A steel loading table stands at four corners, and you're designing the corner upright. Heights are from its lower end.
- Below: a welded foot plate. Above: a steel deck whose underside is at 754.
- Rails 60 wide meet it from two sides, at right angles: low ones from 66 to 126, top ones from 654 to 754. All are welded, flush outside and inside.
- A rim strip runs along the table's front and back. It takes one M5 screw at each end, at height 732, 22 from the table's outer corner. The strips along the two sides cover the legs too, but are screwed to the top rails only.
- Load: up to 100 kg a corner, plus knocks from a pallet truck.
- One part for all four corners: 160 a year.

Rails that are 60 wide and flush on both sides call for a 60 mm square section. A tube of S235 with 3 mm walls has about 660 mm² of steel, so 100 kg presses with under 2 MPa. The wall is there for welding, for knocks and for a thread.

It is sawn to 754, square at both ends, and drilled in a jig. The M5 threads are cut straight into the wall. Three millimetres give nearly four turns, enough for a light strip, and no nut is needed in a closed tube.

The strip meets the left and the right leg on different faces. So each leg has two threads, one on each outer face, 8 from the middle toward the corner. One always stays unused behind a rim, and in return the same leg fits all four corners.

The model, in OpenSCAD:

```openscad
// Table leg.

$fn = 96;

TABLE = [1240, 1160, 805];
TUBE = 60;
TUBE_WALL = 3;
HIGH_RAIL = [668, 768];
FOOT_PLATE = [130, 10];
FOOT_LIFT = 4;
RIM_SCREW_LEVEL = 746;
RIM_POSTS = [-598, 0, 598];

LEG_FOOT = FOOT_LIFT + FOOT_PLATE[1];
LEG_SCREW_AT = (TABLE[0] - TUBE) / 2 - RIM_POSTS[2];
RIM_SCREW = 5;
eps = 0.01;

module rounded_rectangle(width, height, radius) {
    offset(r = radius)
        square([width - 2 * radius, height - 2 * radius], center = true);
}

module hollow_section(width, height, wall, length) {
    linear_extrude(length)
        difference() {
            rounded_rectangle(width, height, 2 * wall);
            rounded_rectangle(width - 2 * wall, height - 2 * wall, wall);
        }
}

// Drilled along +z, through one wall of the tube.
module screw_hole() {
    translate([0, 0, -eps])
        cylinder(d = RIM_SCREW, h = TUBE_WALL + 2 * eps);
}

module table_leg() {
    difference() {
        hollow_section(TUBE, TUBE, TUBE_WALL, HIGH_RAIL[1] - LEG_FOOT);

        // rim screws
        translate([LEG_SCREW_AT, -TUBE / 2, RIM_SCREW_LEVEL - LEG_FOOT])
            rotate([-90, 0, 0])
                screw_hole();
        translate([-TUBE / 2, LEG_SCREW_AT, RIM_SCREW_LEVEL - LEG_FOOT])
            rotate([0, 90, 0])
                screw_hole();
    }
}

table_leg();
```
